Each wheel of a portable generator needs a fixed stop on its inboard side, so that it can't slide along the axle toward the frame.

Measured inboard from the face of the wheel's bearing bush:

- Axle: plain 20 mm steel bar, fixed to the frame
- Bush: 25 mm outside diameter, standing still while the wheel turns round it; around it lies a rubber seal out to 32 mm, sunk 1.5 mm, which must not be rubbed
- The frame's axle support begins at 35.5 mm
- A rail of the frame, a 28 mm tube, lies across the top of the axle and begins at 24 mm
- Side load: up to 1,800 N
- The wheel needs a few tenths of a millimetre of end play, and comes off for service while the stop stays
- Outdoors, wet; 800 stops a year

A short sleeve welded to the axle is enough. It is sawn from S235 tube, 25 mm outside with a 2.4 mm wall, which gives a 20.2 mm bore that slides over the bar. After deburring it needs no machining. It is coated with the frame.

The 25 mm outside diameter matches the bush, so the sleeve meets its whole face and stays off the seal. The contact area is 170 mm², and 1,800 N presses on it with about 11 MPa.

It is 20 mm long and stands 0.3 mm from the bush. That leaves 15.2 mm to the axle's support, where the weld is made. Above the axle the frame's rail begins only 3.7 mm from the sleeve and keeps the torch out, so the bead runs round the lower half of the bar. Its 31 mm, with a 1.7 mm throat, carry 1,800 N at about 34 MPa on average. But the middle of this half bead lies 6.4 mm below the axle's, so a load spread evenly over the sleeve's face also bends it, with 11.5 N·m, and its two ends see about 180 MPa. A fillet weld in S235 may carry about 208 MPa under a steady load, which leaves little for 800 stops a year. The order of welding should therefore change: the sleeve goes on the bar first, with a bead all round, and the bar then goes under the rail. The axle's supports are open at the top and can follow from below. The full bead's 63 mm carry the load at about 17 MPa, without the bending. Only this inboard end is welded: a bead at the other end would stand between the sleeve and the bush.

CAD program (CadQuery, mm):

```python
"""Axle collar. z = 0 is the welded inboard end, 20.3 mm from the bush's face; z points toward the wheel."""

import cadquery as cq

COLLAR_D = 25
COLLAR_WALL = 2.4
COLLAR_L = 20


bore = COLLAR_D - 2 * COLLAR_WALL
outside = COLLAR_D
length = COLLAR_L

result = cq.Workplane("XY").circle(outside / 2).circle(bore / 2).extrude(length)
```
